Inside each suspension spring of a delivery robot, a rod keeps the spring upright and stops the wheel's arm from dropping too far. It hangs from a 3 mm steel bridge with a 6.2 mm hole, and a 2 mm washer under the bridge, clamped by the rod, centres the spring's top. The spring is 23 mm wide inside. The arm, 20 mm thick, moves along the rod in a slot 14 mm wide. At full droop it lands on a rubber ring, 7.7 mm in bore and 5 mm thick, which rests on a second washer whose top must lie 114.5 mm below the bridge's underside. With the robot lifted, the arm pulls on it with about 70 N. It works close to the floor; 6,000 a year.

Two lengths matter here: the washer at the top has to be clamped, and the stop at the bottom has to sit at a set height. A shoulder at each end fixes both without adjustment. I turn the rod from free-cutting steel, because the load is small: 70 N on the 4.6 mm thread relief is about 4 MPa. The body is 8 mm thick and 112.5 mm long between shoulders, which with the 2 mm washer gives the 114.5 asked. It leaves 3 mm each side in the arm's slot and grips the rubber ring lightly. Both ends are threaded M6 for 14 mm. The upper one needs 13 mm for washer, bridge and a lock nut up to 8 mm high, and the lower needs less but stays the same, so the rod fits either way up. Zinc plating protects it near the floor.

CAD program (OpenSCAD, mm):

```openscad
// Guide rod. z = 0 is its lower shoulder, level with the second washer's top; the bridge's underside lies at z = 114.5.

$fn = 96;

THIN = 2;

WHEEL_D = 173;
AXLE_Z = WHEEL_D / 2;
SPRING_FITTED = 72;
SPRING_SEAT = 2;
BRIDGE_Z = AXLE_Z - SPRING_SEAT + SPRING_FITTED;
ROD_D = 8;
ROD_FOOT_Z = 42;
ROD_THREAD = 14;
ROD_L = BRIDGE_Z - THIN - ROD_FOOT_Z;  // a large washer, clamped between its upper shoulder and the bridge, centres the spring's top coil

module rod() {
    lower = [
        [0, -ROD_THREAD], [2.3, -ROD_THREAD], [3, 0.7 - ROD_THREAD],
        [3, -2], [2.3, -2], [2.3, 0], [ROD_D / 2, 0]
    ];  // M6 with its relief
    upper = [for (i = [len(lower) - 1 : -1 : 0]) [lower[i][0], ROD_L - lower[i][1]]];

    rotate_extrude()
        polygon(concat(lower, upper));
}

rod();
```
